Power and data for three thrusters and a lamp are shared out in a small dry housing outside an underwater vehicle's main hull. The datum is the middle of the connector face.

- Five bulkhead connectors in a row: M14 x 1 in the middle, M12 x 1 for the rest, all with 7 mm threads. Their locking sleeves, 20.4 and 17 mm across, are turned by hand.
- Inside is a circuit board, 116 x 32 x 1.6 mm, with M3 holes at (−37.5, 12) and (37.5, −12). Wires run from it to every connector.
- A flat 4 mm lid closes the back and will be drilled to suit.
- A leak probe, 10 x 5 mm and 8 mm high, lies at the lowest point.
- The housing is vacuum-tested after closing, through an M5 sealing screw.
- At most 30 mm deep without the lid, since the cables need the rest.
- Fresh water to 100 m, proved at 15 bar. 10 a year.

Ten boxes a year at 15 bar suggest milling from solid 6061-T6: no weld can leak, and threads and seal face come from the same block.

The connectors stand 25 mm apart, which leaves over 6 mm between sleeves for fingers. Their wall is 7 mm, the full thread length. Across the 34 mm pocket, with about half the metal taken by the ports, it sees roughly 60 MPa at proof.

The block is 134 x 56 x 23 mm. Its pocket is 122 x 34 mm, just larger than the board, which rests on two bosses 8 mm above the floor, so wires and leak probe have room beneath.

The lid seats on metal. A groove 1.5 mm deep squeezes a 2 mm O-ring by 25 % whatever the screw torque. The eight M3 holes lie outside the groove and are blind, so they can't leak inward. The M5 test port enters through a long side, where the wall is 11 mm thick.

The model, in CadQuery:

```python
"""Junction box."""

import cadquery as cq

SIDES = (-1, 1)
PITCH = {3: 0.5}
GROOVE_W = 2.7
BOX_L = 134
BOX_H = 56
BOX_DEEP = 23
BOX_PORTS = 5
BOX_PITCH = 25
BOX_POCKET = (122, 34)
BOX_FRONT = 7
BOX_POCKET_R = 5
BOX_LAND = 1.5
BOX_GROOVE_DEEP = 1.5
BOX_SCREW_INSET = 3.5
BOX_LEDGE = 7.5
BOX_LEDGE_H = 8
BUS_SCREW_Y = 12


def tapped(points, z, size, depth):
    """Tapped hole; a blind one is drilled three pitches deeper."""
    step = PITCH[size]
    mouths = cq.Workplane("XY", origin=(0, 0, z)).pushPoints(points)
    drilled = mouths.circle((size - step) / 2).extrude(depth + 3 * step)
    return drilled.union(mouths.circle(size / 2).extrude(depth, combine=False))


BOX_PORT_X = [(k - (BOX_PORTS - 1) / 2) * BOX_PITCH for k in range(BOX_PORTS)]
BOX_SCREWS = [(x, s * (BOX_H / 2 - BOX_SCREW_INSET)) for x in (-60, -20, 20, 60) for s in SIDES]
BUS_SCREWS = [(s * 1.5 * BOX_PITCH, -s * BUS_SCREW_Y) for s in SIDES]
BUS_BOARD_Z = -BOX_FRONT - BOX_LEDGE_H
BOX_WELL_Z = (BUS_BOARD_Z - BOX_FRONT) / 2


def box_pocket(z, height, grown=0):
    return (
        cq.Workplane("XY", origin=(0, 0, z))
        .rect(*[size + 2 * grown for size in BOX_POCKET])
        .extrude(height)
        .edges("|Z")
        .fillet(BOX_POCKET_R + grown)
    )


# bosses for the board
bosses = (
    cq.Workplane("XY", origin=(0, 0, BUS_BOARD_Z))
    .pushPoints([(x, 1.5 * y) for x, y in BUS_SCREWS])
    .slot2D(BUS_SCREW_Y + BOX_LEDGE, BOX_LEDGE, 90)
    .extrude(BOX_LEDGE_H)
)
well = (
    box_pocket(BUS_BOARD_Z, BOX_LEDGE_H)
    .cut(bosses)
    .edges("|Z")
    .filter(lambda e: abs(e.Center().x) < 1.5 * BOX_PITCH + BOX_LEDGE and abs(e.Center().y) > BUS_SCREW_Y + 1)
    .fillet(3.5)
)

groove = box_pocket(-BOX_DEEP, BOX_GROOVE_DEEP, BOX_LAND + GROOVE_W).cut(
    box_pocket(-BOX_DEEP, BOX_GROOVE_DEEP, BOX_LAND)
)

ports = (
    cq.Workplane("XY", origin=(0, 0, -BOX_FRONT))
    .pushPoints([(x, 0) for x in BOX_PORT_X if x])
    .circle(12 / 2)
    .extrude(BOX_FRONT)
    .union(cq.Workplane("XY", origin=(0, 0, -BOX_FRONT)).circle(14 / 2).extrude(BOX_FRONT))
)

# for the vacuum test
test_port = (
    cq.Workplane("XZ", origin=(0, BOX_H / 2, BOX_WELL_Z))
    .circle(5 / 2)
    .extrude((BOX_H - BOX_POCKET[1]) / 2)
)

box = (
    cq.Workplane("XY")
    .rect(BOX_L, BOX_H)
    .extrude(-BOX_DEEP)
    .edges("|Z")
    .fillet(4)
    .cut(box_pocket(BUS_BOARD_Z, -BOX_DEEP))
    .cut(well)
    .cut(groove)
    .cut(ports)
    .cut(tapped(BOX_SCREWS, -BOX_DEEP, 3, 9))
    .cut(tapped(BUS_SCREWS, BUS_BOARD_Z, 3, 7.5))
    .cut(test_port)
)

result = box
```
